Closes the filler of a drone's spray tank, many times a day, by a hand in a wet glove.
- Datum: top face of the filler neck, on its axis.
- Neck: HDPE, external thread 104 mm across with 3 mm pitch, from the top face down 15 mm. Its sealing face runs from 95.5 to 100 mm diameter.
- Gasket: flat rubber ring, 103.6 by 88 mm, 2 mm thick, squeezed to 1.6 mm when closed. It must stay in the cap when the cap is off.
- Breather valve: snaps into a 12 mm hole in a 3 mm panel, at the centre. Its head is 22 mm across and stands 9 mm above the panel.
- Load: hand torque and splashing only.
- Concentrated farm chemicals, sun.
- Quantity: 20,000 a year.

Grip matters more than strength here. Sixteen ribs round the rim bring the cap to 120 mm across, and four more stand 7 mm above the roof, so a gloved hand can turn it from the side or from the top.

The thread is 10 mm long, a little over three turns. Above it the full 104 mm bore runs on to the roof. The gasket lies in this recess, and the thread's crests below it keep it from falling out.

The roof is 3 mm thick, as the breather needs, and has a hole of just over 12 mm for it. Outside the thread about 3 mm of wall remain.

Polypropylene stands up to the chemicals and does not swell in water as nylon does. Left plain it turns brittle in the sun, so the grade must be a UV-stabilised black one. The blank is moulded with a plain bore, and the thread is chased on a lathe. At this number that spares a mould with an unscrewing core.

CAD program (FreeCAD, mm):

```python
"""Tank cap, roof up. z = 0 is its open rim; the neck's top face, the datum, is at z = 14.4 when closed. Its thread is chased on the lathe."""

import FreeCAD as App
import Part
from FreeCAD import Vector
from math import radians, tan

FILLER_D = 104
Z = Vector(0, 0, 1)


def slope(angle):
    return tan(radians(angle))


def outline(x0, x1, y0, y1, z, r, grow=0.0):
    """Wire round a rectangle at height z, its corners rounded by r, moved outward by grow."""
    radius = r + grow
    # the corner centres stay put as the outline grows
    cx0, cx1, cy0, cy1 = x0 + r, x1 - r, y0 + r, y1 - r
    x0, x1, y0, y1 = x0 - grow, x1 + grow, y0 - grow, y1 + grow
    return Part.Wire([
        Part.makeLine(Vector(cx0, y0, z), Vector(cx1, y0, z)),
        Part.makeCircle(radius, Vector(cx1, cy0, z), Z, 270, 360),
        Part.makeLine(Vector(x1, cy0, z), Vector(x1, cy1, z)),
        Part.makeCircle(radius, Vector(cx1, cy1, z), Z, 0, 90),
        Part.makeLine(Vector(cx1, y1, z), Vector(cx0, y1, z)),
        Part.makeCircle(radius, Vector(cx0, cy1, z), Z, 90, 180),
        Part.makeLine(Vector(x0, cy1, z), Vector(x0, cy0, z)),
        Part.makeCircle(radius, Vector(cx0, cy0, z), Z, 180, 270),
    ])


def pad(x0, x1, y0, y1, z0, z1, r, draft=1.0):
    """A drafted extrusion that narrows from z0 to z1."""
    return Part.makeLoft([
        outline(x0, x1, y0, y1, z0, r),
        outline(x0, x1, y0, y1, z1, r, -abs(z1 - z0) * slope(draft)),
    ], True, True)


def turned(profile):
    """A profile of (radius, height) revolved about the z axis."""
    points = [Vector(x, 0, z) for x, z in profile]
    face = Part.Face(Part.makePolygon(points + points[:1]))
    return face.revolve(Vector(0, 0, 0), Z, 360)


def around(feature, count, start=0.0):
    return [feature.rotated(Vector(0, 0, 0), Z, start + k * 360 / count) for k in range(count)]


CAP_H = 16

r = FILLER_D / 2
piece = turned([(r, 0), (r + 3, 0), (r + 2.6, CAP_H + 3), (6.1, CAP_H + 3), (6.2, CAP_H), (r, CAP_H)])
rim = [e for e in piece.Edges if isinstance(e.Curve, Part.Circle) and abs(e.Curve.Radius - (r + 2.6)) < 1e-4]
piece = piece.makeFillet(3, rim)

ribs = around(pad(r + 1, r + 8, -1.8, 1.8, 0, CAP_H, 1.4, 1.5), 16)
ribs += around(pad(14, r - 4, -1.5, 1.5, CAP_H + 2, CAP_H + 10, 1.2, 1.5), 4)

result = piece.multiFuse(ribs).removeSplitter()
Part.show(result)
```
